Design the piece that roofs a toy's gearbox and carries its shafts. Datum: flywheel axis at floor level, z up, mm.

- Seats at z 38.2: Ø1.7 screws at ±(4.5, 17.4); rests at (9, −18.6) and (7.6, 0.8); Ø1.6 pegs at (±6, 13) and (−7, −12).
- Below: gears and a strap (y 5.8–8.7, along x) up to z 37.9.
- Flywheel's upper bearing: Ø5 × 2.5 from z 38.8, inner ring Ø3; 16 N sideways.
- Idler pin: Ø1.5, top z 40, at (−7.3, 1.8); must float 1.4 toward −x.
- Pinion at (3.8, −10): Ø5.2 to z 41.05, on a Ø1.5 pin to z 43.
- Two steel axles: Ø2, along x at y ±10, z 44.3, dropped in from above, up to 1,900 rpm. Hubs start at x ±9.85.
- Face gear on the front axle (y −10): radius 3.9, back at x 8.15, meshing with the pinion; it sets that axle's end position.
- Lid over the axles: z 45.5.

200,000 a year.

Steel axles and pins run directly in this piece, so it is acetal, which needs no bushes. It is injection moulded as a 1.2 mm plate with everything standing on it.

Each axle lies in two saddles with slots 2.15 mm wide, open at the top for assembly. With all four in one moulding, the axles line up with the gears. Only the saddle behind the face gear locates the front axle: it is 1.55 mm thick, with 0.05 mm to the gear and 0.1 mm to the hub. The other three stand 0.2 to 0.3 mm back from their hubs, so that none of them binds.

The bearing goes into a 4.96 mm pocket from below, with a 4 mm hole over its inner ring. The idler's pin has a blind slot that allows its float. A hood over the pinion steadies the other pin in a forked roof, and is cut away where the face gear meshes. A low wall stiffens the plate's edge under that gear. Ramps at both edges guide the strap in.

The part in FreeCAD (millimetres):

```python
"""Gear cover. It roofs the gears and the cord, and carries the upper bearing and both axles; two screws hold it to the bowl"""

import math
import FreeCAD as App
import Part
from FreeCAD import Vector

WALL = 1.2
DRAFT = 1.0
PLAY = 0.2
PIN_PLAY = 0.15
SEAT = 0.1
PRESS = 0.08
ROOM = 0.3  # between moulded faces that several tolerances lie between
SIDES = (1, -1)
DECK_SCREW = (1.7, 6)
AXLE_Y = 10
AXLE_Z = 44.3
TYRE_X = 10.3
SHAFT_D = 2
SADDLE_W, SADDLE_X, SADDLE_TOP, SADDLE_EASE = 5, (8.2, 9.75), 45.1, 0.1
MODULE = 0.6
PINION_N = 9
IDLER_N = 15
LARGE_N = 26
PINION_SHIFT = 0.35
IDLER_SHIFT = 0.2
SMALL_TOP = 41.05
RACK_Y = 6.4
IDLER_Y = RACK_Y - MODULE * (IDLER_N / 2 + IDLER_SHIFT)
IDLER_X = -math.sqrt((MODULE * ((IDLER_N + PINION_N) / 2 + IDLER_SHIFT + PINION_SHIFT)) ** 2 - IDLER_Y**2)
COMPOUND_X = math.sqrt((MODULE * ((LARGE_N + PINION_N) / 2 + PINION_SHIFT)) ** 2 - AXLE_Y**2)
COMPOUND_AT = (COMPOUND_X, -AXLE_Y)
GEAR_PIN_D = 1.5
IDLER_PIN_L = 6
GEAR_PIN_Z = 34
GEAR_HUB_D = 3.8
IDLER_FLOAT = 1.4
IDLER_SLOT_W = GEAR_PIN_D + PIN_PLAY
IDLER_SLOT_AT, IDLER_SLOT_L = (IDLER_X - IDLER_FLOAT / 2, IDLER_Y), IDLER_FLOAT + GEAR_PIN_D + SEAT / 2
BEARING_D = 5
BEARING_W = 2.5
RING_D = 3
UPPER_BEARING_Z = 38.8
HOOD_D, HOOD_REACH, HOOD_ROOF = 5.8, 0.9, SMALL_TOP + PIN_PLAY
COVER_Z = 38.2
COVER_X = 9.8
COVER_Y = 19.2
COVER_TOP = COVER_Z + WALL
PILLARS = [(6, 13), (-6, 13), (-7, -12)]
POST_PEG_D = 1.6
COVER_SCREWS = [(s * 4.5, s * 17.4) for s in SIDES]
MIDDLE_REST = (7.6, 0.8)
CORD_BACK = 2.3
FLARE = (2.5, 0.3)
CHANNEL = (RACK_Y - MODULE - ROOM, RACK_Y + CORD_BACK + SEAT)


def tan(degrees):
    return math.tan(math.radians(degrees))


def section(points):
    """A closed outline; a fourth number on a point rounds that corner."""
    at = [Vector(*p[:3]) for p in points]
    corners = []
    for i, p in enumerate(points):
        r = p[3] if len(p) > 3 else 0
        if r:
            back = (at[i - 1] - at[i]).normalize()
            ahead = (at[(i + 1) % len(at)] - at[i]).normalize()
            half = back.getAngle(ahead) / 2
            middle = at[i] + (back + ahead).normalize() * (r / math.sin(half) - r)
            corners.append((at[i] + back * (r / math.tan(half)), middle, at[i] + ahead * (r / math.tan(half))))
        else:
            corners.append((at[i], None, at[i]))
    edges = []
    for i, (start, middle, end) in enumerate(corners):
        if middle is not None:
            edges.append(Part.Arc(start, middle, end).toShape())
        edges.append(Part.LineSegment(end, corners[(i + 1) % len(corners)][0]).toShape())
    return Part.Wire(edges)


def oblong(x0, x1, y0, y1, z, r=0):
    return section([(x0, y0, z, r), (x1, y0, z, r), (x1, y1, z, r), (x0, y1, z, r)])


def prism(outline, way):
    return Part.Face(outline).extrude(way)


def peg(at, d, length, draft, lead=0.0):
    """A round pin, or the core of a hole: d across at its root, narrowing by the draft, chamfered at its tip."""
    r = d / 2 - length * tan(draft)
    pin = Part.makeCone(d / 2, r, length - lead, at)
    if lead:
        pin = pin.fuse(Part.makeCone(r, r - lead, lead, at + Vector(0, 0, length - lead)))
    return pin


def mouth(at, d, lead=0.3):
    """The lead-in of a hole."""
    return Part.makeCone(d / 2 + lead, d / 2 - 0.1, lead + 0.1, at)


def flare(x, z):
    """A ramp at an end of the cord's channel, cut up into a plate whose edge is at x."""
    length, depth = FLARE
    y = CHANNEL[0] - 0.5
    ramp = [(x, y, z), (x - math.copysign(length, x), y, z), (x, y, z + depth)]
    return prism(section(ramp), Vector(0, CHANNEL[1] - CHANNEL[0] + 1, 0))


def idler_slot(z, width=IDLER_SLOT_W):
    """The slot of the idler's pin, or an outline round it."""
    x, y = IDLER_SLOT_AT
    r = width / 2
    x0, x1 = x - (IDLER_SLOT_L - IDLER_SLOT_W) / 2, x + (IDLER_SLOT_L - IDLER_SLOT_W) / 2
    return Part.Wire([
        Part.LineSegment(Vector(x0, y - r, z), Vector(x1, y - r, z)).toShape(),
        Part.Arc(Vector(x1, y - r, z), Vector(x1 + r, y, z), Vector(x1, y + r, z)).toShape(),
        Part.LineSegment(Vector(x1, y + r, z), Vector(x0, y + r, z)).toShape(),
        Part.Arc(Vector(x0, y + r, z), Vector(x0 - r, y, z), Vector(x0, y - r, z)).toShape(),
    ])


def hood(d, top):
    """A round over the clutch pinion, cut back where the crown gear runs."""
    x, y = COMPOUND_AT
    body = peg(Vector(x, y, COVER_Z), d, top - COVER_Z, DRAFT)
    edge = x + HOOD_REACH
    beyond = [(edge + (top - COVER_Z) * tan(DRAFT), y - d, COVER_Z), (edge + d, y - d, COVER_Z), (edge + d, y - d, top), (edge, y - d, top)]
    return body.cut(prism(section(beyond), Vector(0, 2 * d, 0)))


pin, slot = GEAR_PIN_D + SEAT / 2, (SHAFT_D + PIN_PLAY) / 2
part = prism(oblong(-COVER_X, COVER_X, -COVER_Y, COVER_Y, COVER_Z, 1.5), Vector(0, 0, WALL))
part = part.fuse(prism(idler_slot(COVER_Z, GEAR_HUB_D + 0.4), Vector(0, 0, WALL))).removeSplitter()
holes = [Part.makeCylinder((POST_PEG_D + PLAY / 2) / 2, WALL, Vector(x, y, COVER_Z)) for x, y in PILLARS]
holes += [Part.makeCylinder((DECK_SCREW[0] + ROOM) / 2, WALL, Vector(x, y, COVER_Z)) for x, y in COVER_SCREWS]
part = part.cut(holes)
part = part.cut([flare(s * COVER_X, COVER_Z) for s in SIDES])

# It steadies both gear pins: the idler's in a blind slot, the clutch pinion's in the forked roof of a hood.
pin_top = GEAR_PIN_Z + IDLER_PIN_L + PLAY
boss_top_w = GEAR_HUB_D - 2 * (pin_top + 1 - COVER_TOP) * tan(DRAFT)
part = part.fuse(Part.makeLoft([idler_slot(COVER_TOP, GEAR_HUB_D), idler_slot(pin_top + 1, boss_top_w)], True, True))
part = part.cut(prism(idler_slot(COVER_Z), Vector(0, 0, pin_top - COVER_Z)))
part = part.cut(Part.makeLoft([idler_slot(COVER_Z, IDLER_SLOT_W + 0.4), idler_slot(COVER_Z + 0.2)], True, True))
x, y = COMPOUND_AT
part = part.fuse(hood(HOOD_D + 2 * WALL, HOOD_ROOF + WALL)).removeSplitter()
part = part.cut(peg(Vector(x, y, COVER_Z), HOOD_D, HOOD_ROOF - COVER_Z, DRAFT))
part = part.cut(mouth(Vector(x, y, HOOD_ROOF), pin, 0.2))
part = part.cut(prism(oblong(x - pin / 2, x + 3, y - pin / 2, y + pin / 2, SMALL_TOP, pin / 2 - 0.01), Vector(0, 0, 2)))
roof = UPPER_BEARING_Z + BEARING_W
part = part.fuse(peg(Vector(0, 0, COVER_TOP), BEARING_D + 2 * WALL, roof + WALL - COVER_TOP, DRAFT, 0.4)).removeSplitter()
part = part.cut(Part.makeCylinder((BEARING_D - PRESS / 2) / 2, roof - COVER_Z, Vector(0, 0, COVER_Z)))
part = part.cut(Part.makeCylinder((RING_D + 1) / 2, 2, Vector(0, 0, roof)))
part = part.cut(mouth(Vector(0, 0, COVER_Z), BEARING_D, 0.9))

# A wall stiffens the edge under the crown gear, from rest to rest.
part = part.fuse(Part.makeBox(WALL, MIDDLE_REST[1] + 1 - (1.5 - COVER_Y), 2.5, Vector(SADDLE_X[1] - WALL, 1.5 - COVER_Y, COVER_TOP)))

# Each axle runs in two slots of this one piece. The crown gear's saddle locates the front one; the other three stand back from their hubs.
lean = (AXLE_Z - COVER_TOP) * tan(0.5)
inset = (SADDLE_TOP - COVER_TOP) * tan(0.5)
for y in (AXLE_Y, -AXLE_Y):
    for s in SIDES:
        ease = SADDLE_EASE if y > 0 else (1 - s) * SADDLE_EASE
        x0, x1 = sorted((s * (SADDLE_X[0] - lean), s * (SADDLE_X[1] + lean - ease)))
        y0, y1 = y - SADDLE_W / 2, y + SADDLE_W / 2
        foot = oblong(x0, x1, y0, y1, COVER_TOP)
        top = oblong(x0 + inset, x1 - inset, y0 + inset, y1 - inset, SADDLE_TOP)
        part = part.fuse(Part.makeLoft([foot, top], True, True))
    way_in = [(-slot, AXLE_Z - slot, slot - 0.01), (slot, AXLE_Z - slot, slot - 0.01), (slot, SADDLE_TOP - 0.3), (slot + 0.3, SADDLE_TOP), (-slot - 0.3, SADDLE_TOP), (-slot, SADDLE_TOP - 0.3)]
    part = part.cut(prism(section([(-TYRE_X, y + p[0], *p[1:]) for p in way_in]), Vector(2 * TYRE_X, 0, 0)))

result = part.removeSplitter()
Part.show(result)
```
